Joining a ball nut to the table that it drives, this bracket passes on up to 500 N along the screw in either direction; 12 are made a year. The datum is the screw's axis at the face where the nut's flange seats: the nut's body is 28 mm in diameter and 47 mm long behind that face, with six M5 screws on a 38 mm circle at 0, 45, 135, 180, 225 and 315 degrees from the horizontal. The table's underside is 22 mm above the axis, with M5 screws 6 and 20 mm behind the face and 23 mm to each side, the base is 29 mm below, and the nut must be able to find its own line on the screw before it is tightened.

A nut forced off the screw's line would bind, so the bracket must hold it firmly without dictating its position.

The bore is 28.6 mm, which leaves the nut's body 0.3 mm free all round. Six M5 screws then clamp its flange to the face, and the thrust passes through them and that face.

The block is milled from 6061-T6, 38 x 60 x 44 mm. Its top meets the table, and its underside stays 7 mm over the base. Between the bore and the flange threads 2.2 mm of metal remain, behind the chamfer at the bore's mouth.

The force acts 22 mm below the table and tries to tip the block. Taken about the flange-side edge, the four table screws share 500 x 22 = 11,000 N·mm, which loads the harder pair with about 250 N each. That is little for M5. Their threads are 11 mm deep and end above the flange screws at the sides.

The part in build123d (millimetres):

```python
"""Nut bracket.

The origin is on the screw's axis at the end away from the nut's flange, which seats on x = 38. Z runs up to the table.
"""

import math
from dataclasses import dataclass
from build123d import *

PX = (1, 0, 0)
PY = (0, 1, 0)
PZ = (0, 0, 1)
SIDES = (-1, 1)
PITCH = {2: 0.4, 3: 0.5, 4: 0.7, 5: 0.8, 6: 1, 8: 1.25, 12: 1.5}
TAP_DRILL = {2: 1.6, 3: 2.5, 4: 3.3, 5: 4.2, 6: 5, 8: 6.8, 12: 10.5}
DRILL_POINT = 118
LEAD_IN = 0.5
FOOT_H = 15  # height
BASE_T = 12
BASE_TOP = FOOT_H + BASE_T
RAIL_SEAT_DEPTH = 1
RAIL_Z = BASE_TOP - RAIL_SEAT_DEPTH
BLOCK_H = 28
AXIS_H = 29  # the screw over the base
AXIS_Z = BASE_TOP + AXIS_H
NUT_D = 28
NUT_PCD = 38
NUT_FLOAT = 0.6  # in its bracket, so that it lines up with the screw before its flange is tightened
NUT_HOLES = [(NUT_PCD / 2 * math.cos(math.radians(a)), NUT_PCD / 2 * math.sin(math.radians(a))) for a in (0, 45, 135, 180, 225, 315)]
RISER_H = 24
RISER_Z = RAIL_Z + BLOCK_H
BODY_Z = RISER_Z + RISER_H
BRACKET_L = 38
BRACKET_W = 60
BRACKET_BELOW = 22
BRACKET_SCREWS = [(x, side * 23) for x in (18, 32) for side in SIDES]


@dataclass(frozen=True)
class Holes:
    """Like holes in the face that looks along `face`. depth is that of the full diameter.

    end is "through" the wall, a drill's "point", a "flat" floor, or "cross" on the axis of a bore.
    """

    name: str
    face: tuple
    points: list
    d: float
    depth: float
    end: str = "through"
    tap: int = 0
    tap_depth: float = 0
    counterbore: tuple = ()
    mouth: float = 0
    far_mouth: bool = False
    fit: bool = False


def tapped(name, face, points, size, depth, end="point"):
    return Holes(name, face, points, TAP_DRILL[size], depth + 3 * PITCH[size] * (end == "point"), end, size, depth)


def reamed(name, face, points, d, depth, end="through"):
    return Holes(name, face, points, d, depth, end, mouth=d + 2 * LEAD_IN, far_mouth=end == "through", fit=True)


def drill_point(d):
    return d / 2 / math.tan(math.radians(DRILL_POINT / 2))


def by_name(*patterns):
    return {h.name: h for h in patterns}


def facing(way, point, x_dir=None):
    """The place at that point whose z axis looks that way."""
    return Plane(point, x_dir=x_dir or (PX if way[0] == 0 else PY), z_dir=way).location


def turned(profile):
    """A solid of revolution about z, from (radius, z) corners."""
    with BuildPart() as solid:
        with BuildSketch(Plane.XZ):
            Polygon(*profile, align=None)
        revolve(axis=Axis.Z)
    return solid.part


def drill(patterns):
    """Cuts the patterns into the piece that is being built. Threads stand at their major diameter."""
    for h in patterns.values():
        r, top = h.d / 2, (h.tap or h.d) / 2
        side = [(top, 0)]
        if h.counterbore:
            side = [(h.counterbore[0] / 2, 0), (h.counterbore[0] / 2, -h.counterbore[1]), (top, -h.counterbore[1])]
        elif h.mouth:
            side = [(h.mouth / 2, 0), (top, top - h.mouth / 2)]
        if h.tap and h.tap_depth < h.depth:
            side += [(top, -h.tap_depth), (r, -h.tap_depth), (r, -h.depth)]
        elif h.far_mouth:
            side += [(top, LEAD_IN - h.depth), (top + LEAD_IN, -h.depth)]
        else:
            side += [(top, -h.depth)]
        cutter = turned([(0, 0), *side, (0, -h.depth - drill_point(h.d) * (h.end == "point"))])
        with Locations(*[facing(h.face, p) for p in h.points]):
            add(cutter, mode=Mode.SUBTRACT)


def slab(x, y, z, mode=Mode.ADD):
    """A box between the limits x, y and z."""
    with Locations((min(x), min(y), min(z))):
        Box(abs(x[1] - x[0]), abs(y[1] - y[0]), abs(z[1] - z[0]), align=Align.MIN, mode=mode)


def span(size, middle=0):
    return (middle - size / 2, middle + size / 2)


NUT_BRACKET_HOLES = by_name(
    reamed("ball nut", PX, [(BRACKET_L, 0, 0)], NUT_D + NUT_FLOAT, BRACKET_L),
    tapped("nut screws", PX, [(BRACKET_L, y, z) for y, z in NUT_HOLES], 5, 11.5),
    tapped("table screws", PZ, [(x, y, BODY_Z - AXIS_Z) for x, y in BRACKET_SCREWS], 5, 11),
)

with BuildPart() as bracket:
    slab((0, BRACKET_L), span(BRACKET_W), (-BRACKET_BELOW, BODY_Z - AXIS_Z))
    drill(NUT_BRACKET_HOLES)

result = bracket.part
```
